- Outer half of a toy blaster that a robot holds in its fist; a child pulls it out and pushes it back. The whole blaster may weigh 20 g.
- Datum: the fist's centre and the blaster's middle plane. Places in mm, forward and up.
- The fist's socket is 8 thick and 10 wide at its mouth, 11.3 up. Its width narrows downward by 1.5 degrees a side, and from the middle plane outward by 3 degrees a side, to 9.6 at the mouth's flat faces. It ends 7.5 below the centre.
- Fingers reach 12.0 up, from 1 behind to 15.8 forward; the thumb reaches 12.6 up, from 11 behind to 7 forward.
- The inner half meets this one on the middle plane. It has two 5.0 sockets, at (64.5, 29.7) and (-2, 33.5), with floors 2.4 inside it. A 2.6 mm tapping screw stands 6.5 out of each.
- No screw should show on this side.
- Falls from 0.9 m. 100,000 a year.

With 20 g for the whole blaster, both halves have to be thin shells: ABS, injection moulded, with a 1.2 mm wall. The lower tube's bore is stepped to keep to that: 10.2 mm across as far as 71 forward, and 8.2 mm in the narrower front end. A straight bore of 8.2 mm would leave 2.2 mm from 12.5 to 72 forward, which can sink and warp. The web between tube and body runs to 72 forward, and its hollow joins theirs; if it ended at 68, a rib with an edge of only 0.3 mm would stand between them, which may not fill. Sight, muzzle rings and pads are thicker too, but small. Barrel, lower tube and sight scope are half rounds on the middle plane, so they draw straight off and need no slides. Their muzzles are half holes in the end walls, which open into the hollow inside. The barrel's is 5.5 mm across in a 1.2 mm wall, to keep a small finger out: in toys for children under five, a hole in so thin a wall that takes a 6 mm rod 10 mm deep must take a 12 mm rod too. At 6.5 mm it would take the first and not the second. The inner half's designer is asked to make its half of the hole 5.5 mm across too.

The grip is what the child uses. It has the socket's 1.5 degree taper and is 0.05 mm larger in width and thickness. Its thickness rubs lightly all the way in, its width wedges only at the end, and a tug frees it.

The lower tube starts 12 mm forward and its underside is 12.4 mm up, so it passes just over the fingers. From butt to muzzle the blaster measures 118.5 mm.

Two bosses, 4.8 mm at the tip, reach 2.4 mm past the middle plane into the sockets and line the halves up. The screws come from the inner side. Outside, round pads over the bosses and raised rails only decorate.

The model, in build123d:

```python
"""Blaster outer."""

import math
from functools import cache
from build123d import *

COVER = 1.2
DRAFT, RIB_DRAFT, SHUT_DRAFT = 1.5, 0.6, 3
PRESS = 0.05
FAR = 70
PILOT_D = 2.15
PILOT_DEPTH = 18
BOSS_D = 4.8


def box(u0, u1, v0, v1, radius=0):
    return [(u0, v0, radius), (u1, v0, radius), (u1, v1, radius), (u0, v1, radius)]


def both(half):
    """An outline that is symmetric about u = 0, from its half."""
    return [*half, *[(-c[0], *c[1:]) for c in reversed(half) if c[0]]]


SIDE = Plane.YZ
FIST = box(-16, 14.3, -11.3, 11.3, 3)
SOCKET = (10, 8)
GRIP_W, GRIP_FOOT, GRIP_TAPER = (SOCKET[1] + PRESS) / 2, -7.5, 1.5  # half its thickness; its taper locks it in the fist
BLASTER_W, BARREL_V, TUBE_V, SCOPE_V = 7, 29.7, 18.7, 45
BLASTER_BODY = [(76, 23), (76, 36.4), (8, 37.5), (3, 42), (-12, 42.5), (-21, 36), (-21, 25.5), (-2, 20), (8, 22)]
BARREL = [(0, 62), (6, 62), (6, 79), (7, 80), (7, 89), (6, 90), (6, 97, 1), (0, 97.5)]
TUBE = [(0, 12), (6.3, 12.5, 1), (6.3, 72), (5.3, 73), (5.3, 80.5, 1), (0, 81)]
TUBE_WIDE = 71  # so far forward the tube's bore is wider, as the tube is
SCOPE = [(0, -8), (4, -7.6), (4, 13), (5.2, 15), (5.2, 21.5, 0.8), (0, 21.9)]
SIGHT, SIGHT_SLOT = [(81, 34), (73, 43.5), (52, 44.5), (50, 34)], box(56, 69, 38.3, 40.6, 1)
SCOPE_MOUNT, BLASTER_WEB = [(11, 33), (9, 44), (-8, 51), (-12.5, 37)], box(16, 72, TUBE_V, BARREL_V)  # the web's hollow joins those of tube and body
BLASTER_RAIL, BLASTER_CHEEK = box(23, 55, 28, 31.4, 1.2), box(-17, 2, 25, 29, 1.8)  # the relief of its flanks
BLASTER_SCREWS = [(64.5, 29.7, -2.4), (-2, 33.5, -2.4)]


def slope(angle):
    return math.tan(math.radians(angle))


def sides(corners):
    """The direction of each side, and 1 or -1 as the outline runs to the left or the right."""
    points = [Vector(c[0], c[1]) for c in corners]
    pairs = list(zip(points, points[1:] + points[:1]))
    return [(b - a).normalized() for a, b in pairs], math.copysign(1, sum(a.cross(b).Z for a, b in pairs))


def inset(corners, by, radius=0):
    """The outline moved inward, by one amount or by one for each side. Radius is for corners that name none."""
    ways, hand = sides(corners)
    by = by if isinstance(by, list) else [by] * len(corners)
    moved = []
    for k, c in enumerate(corners):
        turn = ways[k - 1].cross(ways[k]).Z * hand
        shift = (ways[k] * by[k - 1] - ways[k - 1] * by[k]) / turn
        r = c[2] if len(c) > 2 else radius
        moved.append((c[0] + shift.X, c[1] + shift.Y, r and max(r - math.copysign(1, turn) * by[k], 0.3)))
    return moved


def outline(corners, origin, u, v, blended=False):
    """A closed wire of lines and corner arcs, in the plane of u and v. Blended: with parabolas for the arcs."""
    ways, _ = sides(corners)
    count = len(corners)
    half = [math.radians(ways[k - 1].get_angle(ways[k])) / 2 for k in range(count)]
    back = [(c[2] if len(c) > 2 else 0) * math.tan(h) for c, h in zip(corners, half)]
    room = [0.94 * math.dist(corners[k][:2], corners[(k + 1) % count][:2]) / max(back[k] + back[(k + 1) % count], 1e-9) for k in range(count)]
    runs = []
    for k, c in enumerate(corners):
        at, cut = Vector(c[0], c[1]), back[k] * min(1, room[k - 1], room[k])
        middle = at if blended else at + (ways[k] - ways[k - 1]).normalized() * cut * math.tan(half[k] / 2)
        run = [at - ways[k - 1] * cut, middle, at + ways[k] * cut] if cut else [at]
        runs.append([origin + u * p.X + v * p.Y for p in run])
    edges = []
    for run, following in zip(runs, runs[1:] + runs[:1]):
        edges += [(Edge.make_bezier if blended else Edge.make_three_point_arc)(*run)] if len(run) > 1 else []
        edges.append(Edge.make_line(run[-1], following[0]))
    return Wire(edges)


def pad(plane, corners, z0, z1, radius=0, edge=0, bevel=0, draft=DRAFT, wall=0, at=None):
    """The outline extruded from z0 to z1, narrowing by its draft, with a round edge or a bevel on top.
    It has its true size at z0, or at the height named. With wall: the room inside it."""
    way, true = math.copysign(1, z1 - z0), z0 if at is None else at
    z0, z1 = z0 - way * bool(wall), z1 - way * wall
    levels = [(z0, 0), (z1 - way * bevel, 0), (z1, bevel)] if bevel else [(z0, 0), (z1, 0)]
    wires = [outline(inset(corners, wall + more + (z - true) * way * slope(draft), radius), plane.origin + plane.z_dir * z, plane.x_dir, plane.y_dir) for z, more in levels]
    solid = Solid.make_loft(wires, ruled=True)
    if edge > wall + 0.2:
        solid = solid.fillet(edge - wall, solid.faces().sort_by(Axis(plane.origin, plane.z_dir * way))[-1].edges())
    return solid


def post(plane, spot, z0, z1, d, draft=RIB_DRAFT):
    """A round post or hole from z0 to z1, d across at z0, narrowing by its draft."""
    base = Plane(plane.from_local_coords((spot[0], spot[1], z0)), plane.x_dir, plane.z_dir * math.copysign(1, z1 - z0))
    length = abs(z1 - z0)
    return Solid.make_cone(d / 2, d / 2 - length * slope(draft), length, base) if draft else Solid.make_cylinder(d / 2, length, base)


def turned(origin, axis, seam, profile):
    """The profile (radius, height) revolved about the axis."""
    return Solid.revolve(Face(outline(profile, Vector(origin), Vector(seam), Vector(axis))), 360, Axis(origin, axis))


def beyond(plane, side, level=0):
    """All that lies across the seam from the half shell on that side."""
    return pad(plane, box(-500, 500, -500, 500), level, level - side * 200, draft=0)


def batches(features):
    """The features in groups whose members stand clear of each other."""
    groups = []
    for feature in features:
        room = feature.bounding_box(optimal=False)
        clear = lambda other: max(*(other.min - room.max), *(room.min - other.max)) > 0.05
        free = [group for group in groups if all(clear(other) for _, other in group)]
        free[0].append((feature, room)) if free else groups.append([(feature, room)])
    return [[feature for feature, _ in group] for group in groups]


def join(*features):
    """Adds features to the piece that is being built."""
    for group in batches(features):
        add(group)


def cut(*features):
    for group in batches(features):
        add(group, mode=Mode.SUBTRACT)


def fused(*bodies):
    with BuildPart() as whole:
        join(*bodies)
    return whole.part


def within(fittings, core):
    """Bosses and ribs, ended inside the wall that they stand on."""
    return [solid for fitting in fittings for solid in (fitting & core).solids()]


def bosses(plane, spots, side):
    """Screw bosses of the half on that side of the plane. A spot is (u, v, height of the boss's tip)."""
    return [post(plane, s, s[2], s[2] + side * FAR, BOSS_D, -RIB_DRAFT) - post(plane, s, s[2], s[2] + side * PILOT_DEPTH, PILOT_D) for s in spots]


def shank(top, more=PRESS):
    """The outline of a tapered grip, or of its socket, from its foot up."""
    return both([((SOCKET[0] + more) / 2 + (v - FIST[2][1]) * slope(GRIP_TAPER), v) for v in (GRIP_FOOT, top)])


def blaster_forms(side, wall=0):
    def barrel(v, profile, wide=0):
        r, u0, u1 = min(c[0] for c in profile if c[0]) - wall, profile[0][1] + wall, profile[-1][1] - wall
        rear = [(profile[1][0] - wall, u0 + 0.4), (profile[1][0] - wall, wide), (r, wide + 1)] if wide else [(r, u0 + 0.4)]
        return turned((0, v, 0), (1, 0, 0), (0, 0, -side), [(0, u0), *rear, (r, u1 - 0.5), (0, u1)] if wall else profile)

    return [
        pad(Plane.XY, BLASTER_BODY, -side, side * BLASTER_W, radius=2.6, bevel=2, wall=wall, at=0),
        pad(Plane.XY, SCOPE_MOUNT, -side, side * 4.6, radius=2, wall=wall, at=0),
        pad(Plane.XY, BLASTER_WEB, -side, side * 4.2, wall=wall, at=0),
        pad(Plane.XY, shank(BARREL_V), -side, side * GRIP_W, draft=SHUT_DRAFT, wall=wall, at=0),
        barrel(BARREL_V, BARREL), barrel(TUBE_V, TUBE, TUBE_WIDE), barrel(SCOPE_V, SCOPE),
    ]


@cache
def blaster_core(side):
    return fused(beyond(Plane.XY, side), *blaster_forms(side, COVER / 2))


def muzzles():
    return [post(SIDE, (v, 0), profile[-1][1] - 3, profile[-1][1] + 3, d, 0) for v, profile, d in ((BARREL_V, BARREL, 5.5), (TUBE_V, TUBE, 5), (SCOPE_V, SCOPE, 4.4))]


def blaster_half(side):
    with BuildPart() as half:
        join(*blaster_forms(side))
        add(pad(Plane.XY, SIGHT, -side, side * 2.5, radius=1.5, bevel=0.8, at=0))
        join(*[pad(Plane.XY, corners, side * 3, side * (BLASTER_W + 0.9), bevel=0.6) for corners in (BLASTER_RAIL, BLASTER_CHEEK)])
        join(*[post(Plane.XY, spot, side * 3, side * (BLASTER_W + 1.2), d, 8) for spot, d in zip(BLASTER_SCREWS, (9.6, 12.5))])
        cut(beyond(Plane.XY, side), *blaster_forms(side, COVER), *muzzles(), pad(Plane.XY, SIGHT_SLOT, -3, 3, draft=0))
    return half.part


with BuildPart() as outer:
    add(blaster_half(1))
    join(*within(bosses(Plane.XY, BLASTER_SCREWS, 1), blaster_core(1)))

result = outer.part
```
